In a floor sweeper, one end of the roller and its motor ride together on a swinging arm. Positions are (rearward, up) from the swing axis.

- A 16 mm steel shaft on the axis must turn with the arm. It passes up to 28 N m, if the lift jams.
- Roller bearing housing at (125, −44): spigot 40, flange 60, three M4 screws on a 50 circle, put in from outside.
- Motor at (9, 53), on the inner face: body 57, pilot 22, four M4 screws on a 40 circle.
- A toothed belt joins the two on the outer face. The motor must shift by 1.5 each way along the belt's line to tension it.
- A belt cover closes against the outer face, with radius 54 round the roller and 21 round the motor. Round the motor its rim stands 3 off the plate, to clear the motor's screw heads. It has two M4 screws, 42 and 88 from the motor on the belt's line.
- Room across: 25, between a chamber wall and the frame. The motor lies beyond that wall's edge, and the belt cover passes through an opening in the frame.
- 3,000 a year.

Everything mounts on one plane, so a flat plate does it: 4 mm S235, laser-cut, welded to the shaft and powder coated. It holds roller and motor at their distance however the cradle swings, so the belt's tension stays as set.

The outline is a band round three circles: 15 round the shaft, 55 round the roller and 30 round the motor. This backs the whole belt cover with 1 to spare and closes the belt's case from behind; only the gap of 3 under the cover's rim, round the motor, stays open. At the shaft, even a strip only 30 wide with a 16.2 hole has a section modulus of 505 mm³, so 28 N m gives 55 MPa.

The housing sits in a 40.3 hole. Its screws and the cover's go into threads tapped in the plate, so no nuts stick out toward the chamber. The motor's pilot hole and its four screw holes are slots along the belt's line, 3 longer than they are wide, which gives the 1.5 each way.

CAD program (build123d, mm):

```python
"""Drive arm.

y runs rearward and z up from the machine's origin on the floor, so the swing axis lies at (-100, 122). The outer face looks to +x.
"""

import math
from build123d import *

LEVER_T = 4
ROLLER_Y = 25
ROLLER_D = 156
ROLLER_Z = ROLLER_D / 2
SWING_Y, SWING_Z, SWING_D = -100, 122, 16  # the cradle's pivot
CARTRIDGE_D = 40
CARTRIDGE_PCD = 50
BELT_CENTRES = 150.9
BELT_SLOPE = 40
ROLLER_MOTOR_PCD = 40
GUARD_R = (54, 21)
GUARD_WELLS = (42, 88)


def sin(degrees):
    return math.sin(math.radians(degrees))


def cos(degrees):
    return math.cos(math.radians(degrees))


def bolt_circle(diameter, count, start=0):
    return [(diameter / 2 * cos(start + k * 360 / count), diameter / 2 * sin(start + k * 360 / count)) for k in range(count)]


def discs(plane, centres, diameter):
    with BuildSketch(plane) as sketch:
        with Locations(*centres):
            Circle(diameter / 2)
    return sketch.sketch


def panes(plane, centres, length, width, radius, turn=0):
    """Rounded rectangles; slots if the radius is half the narrow side."""
    with BuildSketch(plane) as sketch:
        with Locations(*centres):
            if 2 * radius < min(length, width):
                RectangleRounded(length, width, radius, rotation=turn)
            else:
                SlotOverall(max(length, width), min(length, width), rotation=turn + 90 * (width > length))
    return sketch.sketch


def drill(plane, centres, diameter, depth):
    """Holes in the piece being built, to this depth on both sides of the plane."""
    extrude(discs(plane, centres, diameter), depth, both=True, mode=Mode.SUBTRACT)


def about(at, points):
    return [(at[0] + a, at[1] + b) for a, b in points]


ROLLER_MOTOR_AT = (ROLLER_Y - BELT_CENTRES * cos(BELT_SLOPE), ROLLER_Z + BELT_CENTRES * sin(BELT_SLOPE))
CARTRIDGE_SCREWS, ROLLER_MOTOR_SCREWS = bolt_circle(CARTRIDGE_PCD, 3, 90), bolt_circle(ROLLER_MOTOR_PCD, 4, -BELT_SLOPE)  # a key reaches the motor's screws beside the belt
GUARD_HOLES = about(ROLLER_MOTOR_AT, [(reach * cos(BELT_SLOPE), -reach * sin(BELT_SLOPE)) for reach in GUARD_WELLS])


def round_link(eyes, plane=Plane.YZ):
    """The outline that a band makes round circles of (y, z, radius), given anticlockwise."""
    with BuildSketch(plane) as link:
        points = []
        for (y0, z0, r0), (y1, z1, r1) in zip(eyes, eyes[1:] + eyes[:1]):
            out = math.degrees(math.atan2(z1 - z0, y1 - y0) - math.acos((r0 - r1) / math.hypot(y1 - y0, z1 - z0)))
            points += [(y0 + r0 * cos(out), z0 + r0 * sin(out)), (y1 + r1 * cos(out), z1 + r1 * sin(out))]
        with BuildLine():
            for k in range(0, len(points), 2):
                run = Line(points[k], points[k + 1])
                TangentArc(points[k + 1], points[(k + 2) % len(points)], tangent=run % 1)
        make_face()
    return link.sketch


def cartridge_eye():
    drill(Plane.YZ, [(ROLLER_Y, ROLLER_Z)], CARTRIDGE_D + 0.3, LEVER_T)
    drill(Plane.YZ, about((ROLLER_Y, ROLLER_Z), CARTRIDGE_SCREWS), 4, LEVER_T)


with BuildPart() as arm:
    extrude(round_link([(SWING_Y, SWING_Z, 15), (ROLLER_Y, ROLLER_Z, GUARD_R[0] + 1), (*ROLLER_MOTOR_AT, 30)]), LEVER_T / 2, both=True)
    drill(Plane.YZ, GUARD_HOLES, 4, LEVER_T)
    drill(Plane.YZ, [(SWING_Y, SWING_Z)], SWING_D + 0.2, LEVER_T)
    cartridge_eye()
    extrude(panes(Plane.YZ, [ROLLER_MOTOR_AT], 25.4, 22.4, 12, -BELT_SLOPE), LEVER_T, both=True, mode=Mode.SUBTRACT)
    extrude(panes(Plane.YZ, about(ROLLER_MOTOR_AT, ROLLER_MOTOR_SCREWS), 7.4, 4.4, 3, -BELT_SLOPE), LEVER_T, both=True, mode=Mode.SUBTRACT)

result = arm.part
```
